Behind a motor's rear bearing sits an angle sensor in an open round room. The motor's cooling air, with coolant mist and fine chips in it, passes just outside. This cover closes the room.
- Datum: the bracket's flat rear face.
- Room: 196 mm across; nothing in it comes nearer than 5 mm to the face.
- Gasket: a foam ring, 205 mm outside and 196 mm inside, 3 mm thick in a recess 2 mm deep.
- Eight tapped M4 holes on a 214 mm circle, the first at 22.5 degrees.
- Neighbouring screw wells leave a circle of 225 mm free.
- It is taken off when the sensor is set or changed. 3,000 a year.

Nothing in the room reaches the bracket's face, so the cover needs no depth: a flat disc does. It is laser cut from 1.5 mm steel sheet, which needs no tool of its own, and zinc plated against the mist.

The disc is 224 mm across. Outside the gasket's recess it rests metal to metal on a ring 9.5 mm wide. The screws therefore pull against the bracket, and the foam is always squeezed by the same third, from 3 to 2 mm. Eight holes of 4.5 mm leave 2.75 mm of metal to the rim. The screws stand 82 mm apart, a span over which the sheet has only soft foam to hold down.

The part in build123d (millimetres):

```python
"""Sensor cover."""

import math
from build123d import *

SENSOR_COVER_D, SENSOR_COVER_THICK, SENSOR_COVER_CIRCLE, SENSOR_COVER_SCREWS = 224, 1.5, 214, 8
CLEAR = {3: 3.4, 4: 4.5, 5: 5.5, 6: 6.6, 8: 9}
UP = (Align.CENTER, Align.CENTER, Align.MIN)


def polar(radius, degrees):
    return radius * math.cos(math.radians(degrees)), radius * math.sin(math.radians(degrees))


def sensor_cover_screws():
    return [polar(SENSOR_COVER_CIRCLE / 2, 360 * (k + 0.5) / SENSOR_COVER_SCREWS) for k in range(SENSOR_COVER_SCREWS)]


with BuildPart() as cover:
    Cylinder(SENSOR_COVER_D / 2, SENSOR_COVER_THICK, align=UP)
    with Locations(*sensor_cover_screws()):
        Cylinder(CLEAR[4] / 2, SENSOR_COVER_THICK, align=UP, mode=Mode.SUBTRACT)

result = cover.part
```
